This is the right outer wall of an oven cabinet, 1095 high. Take y back from the cabinet's front face and z up from the wall's lower edge.

The wall is welded to the 30 mm rims of floor and deck, and ends at y 848.8, where a screwed rear cover lies on it. The cover's 4.2 tapping screws sit 14 in from the outer face, at z 67.5, 387.5, 707.5 and 1027.5. At the front, the hot liner's frame rests on an insulating strip that lies 30 to 50 in from the outer face. Four posts with 7.1 bodies hold it, 40 in, at z 97.5, 397.5, 697.5 and 997.5.

An air vent is centred at y 243, z 547.5. Its cup is 152.8 across where its bend begins, with four 4.2 tapping screws on a radius of 82. The door keeper's two M5 screws, at y 28, z 532 and 576, pull forward with 450 N into a 6 mm plate behind. We need 600 a year.

One folded sheet can be wall, front border and rear flange together, which saves two long seams. I use 1.2 mm DC01, laser-cut, bent and powder-coated after welding.

The front flange is 50 wide, so the insulating strip is backed over its full width. The rear flange is 25, which leaves 11 mm of metal inside the cover's screw line. Top and bottom stay flat and lap the rims of deck and floor for welding.

The vent hole is 153, just clear of the cup's bend, so the cup's flange lies flat. Its four pilots are 3.2 for the tapping screws. The keeper's holes are 5.5 clearance holes: the thread is in the plate behind, which spreads the 450 N over the thin sheet. The posts get 7.1 holes. The cover's pilots are 3.3, drilled in a jig once the shell is welded.

The model, in CadQuery:

```python
"""Right panel, lying on its outer face, z = 0: x runs forward from mid-depth, y up from mid-height, z into the cabinet.
The brief's y is 424.4 - x here, and its z is y + 547.5."""

import cadquery as cq

WIDTH, DEPTH = 800, 850
BASE_Z = 100
DECK_Z = 1195
HALF, MID_Z, CABINET_H = WIDTH / 2, (BASE_Z + DECK_Z) / 2, DECK_Z - BASE_Z
SKIN = 1.2  # painted skins
LIP, LIP_SCREW = 25, 14  # return flanges, and their screws from the edge
PILOT = 3.2  # for 4.2 tapping screws
CLEAR = {3: 3.4, 4: 4.5, 5: 5.5, 6: 6.6, 8: 9}  # ISO 273, medium
JAMB = 50
SHELL_Y = (DEPTH - SKIN) / 2
COVER_PITCH, COVER_COUNT = 320, 4
COVER_PILOT = 3.3
ROOM_W = 600
THROAT_B, BREAK_W = 70, 20  # throat frame and its mica strips
THROAT_SPAN = 2 * THROAT_B - BREAK_W
THROAT_PITCH, THROAT_COUNT = 300, 4
CLINCH_POST_D = 7.1
VENT_Y = 243
VENT_SCREW_R, VENT_SCREW_COUNT = 82, 4
VENT_HOLE = 153
PIVOT_Y = -22
PIVOT_Z = 660
KEEPER_HOLES = [(50, 16), (50, -28)]

# The bent section: jamb on the right, return flange on the left, bent up at inside radius SKIN
panel = (
    cq.Workplane("XZ")
    .moveTo(-SHELL_Y, LIP)
    .lineTo(-SHELL_Y, 2 * SKIN)
    .tangentArcPoint((2 * SKIN, -2 * SKIN))
    .lineTo(SHELL_Y - 2 * SKIN, 0)
    .tangentArcPoint((2 * SKIN, 2 * SKIN))
    .lineTo(SHELL_Y, JAMB)
    .lineTo(SHELL_Y - SKIN, JAMB)
    .lineTo(SHELL_Y - SKIN, 2 * SKIN)
    .tangentArcPoint((-SKIN, -SKIN))
    .lineTo(-SHELL_Y + 2 * SKIN, SKIN)
    .tangentArcPoint((-SKIN, SKIN))
    .lineTo(-SHELL_Y + SKIN, LIP)
    .close()
    .extrude(CABINET_H / 2, both=True)
)

# Vent and its screws
vent = cq.Workplane("XY", origin=(SHELL_Y - VENT_Y, 0, 0))
panel = panel.cut(vent.circle(VENT_HOLE / 2).extrude(5, both=True))
panel = panel.cut(
    vent.polarArray(VENT_SCREW_R, 0, 360, VENT_SCREW_COUNT)
    .circle(PILOT / 2)
    .extrude(5, both=True)
)

# Cover screws in the return flange
panel = panel.cut(
    cq.Workplane("YZ", origin=(-SHELL_Y, 0, LIP_SCREW))
    .rarray(COVER_PITCH, 1, COVER_COUNT, 1)
    .circle(COVER_PILOT / 2)
    .extrude(5, both=True)
)

# Holes in the jamb for the posts that hold the throat frame
panel = panel.cut(
    cq.Workplane("YZ", origin=(SHELL_Y, 0, HALF - (ROOM_W + THROAT_SPAN) / 2))
    .rarray(THROAT_PITCH, 1, THROAT_COUNT, 1)
    .circle(CLINCH_POST_D / 2)
    .extrude(5, both=True)
)

# Keeper screws
panel = panel.cut(
    cq.Workplane("XY")
    .pushPoints([(SHELL_Y - PIVOT_Y - x, PIVOT_Z - MID_Z + y) for x, y in KEEPER_HOLES])
    .circle(CLEAR[5] / 2)
    .extrude(5, both=True)
)

result = panel
```
